A blood inlet, Ø1.6 mm, runs straight down to a lid 0.8 mm thick with a Ø1.6 hole in line with it; a side channel 0.3 mm high leaves the inlet just above the lid. This part first closes the lid's hole, level with its top face, so that blood can enter the side channel. Later a Ø2.5 pin with at most 10 N pushes it up 1 mm, and it must then stay there by itself, sealing both the inlet above the side channel and the lid against 0.5 bar. The lid's hole has a lead-in below, 0.3 mm high at 30°, and a Ø3.2 guard ring reaches 2 mm below the lid. Both bores may be up to 0.07 mm oversize. It touches blood.

Friction is the problem: a soft plug that is tight all along gets squashed instead of sliding. So only two short lands, Ø1.8, are tight in the Ø1.6 bores, and the waist between them is Ø1.6.

The nose land is 0.2 mm long and first sits in the lid's hole. After the 1 mm lift it lies 0.55 to 0.75 mm above the lid, clear of the 0.3 mm side channel. The root land has by then entered the lid's hole and seals it. A Ø2.8 × 0.5 mm head takes the pin and ends the lift against the lid. Nose and ramps have the lead-in's 30° slope.

Air at 0.5 bar pushes on the plug with only 0.05 × 2 = 0.1 N, so friction holds it. I compression-mould it in 50 Shore A silicone, parted at the head to keep flash off the lands, and add a cured slip coat. The lifting force still has to be measured.

The model, in CadQuery:

```python
"""Inlet plug. Its nose land seals in the lid; lifted, it seals in the inlet and the root land in the lid. Its head ends the lift."""

from math import radians, tan
import cadquery as cq

INLET_D = 1.6
PLUG_D = 1.8
PLUG_NOSE = 0.25
PLUG_HEAD_D = 2.8
PLUG_HEAD_H = 0.5
PLUG_LIFT = 1
NOSE_LAND, ROOT_LAND = 0.2, 0.5  # only these two lands are tight, so the soft plug slides and is not squashed
LEAD_IN_SLOPE = tan(radians(30))
LID_T = 0.8

land, waist, top = PLUG_D / 2, INLET_D / 2, PLUG_HEAD_H + PLUG_LIFT + LID_T
root, nose, ramp = PLUG_HEAD_H + ROOT_LAND, top - PLUG_NOSE - NOSE_LAND, (land - waist) / LEAD_IN_SLOPE
plug = (
    cq.Workplane("XZ")
    .polyline([
        (0, 0), (PLUG_HEAD_D / 2, 0), (PLUG_HEAD_D / 2, PLUG_HEAD_H), (land, PLUG_HEAD_H),
        (land, root), (waist, root + ramp), (waist, nose - ramp), (land, nose), (land, nose + NOSE_LAND),
        (land - PLUG_NOSE * LEAD_IN_SLOPE, top), (0, top),
    ])
    .close()
    .revolve(360, (0, 0, 0), (0, 1, 0))
)

result = plug
```
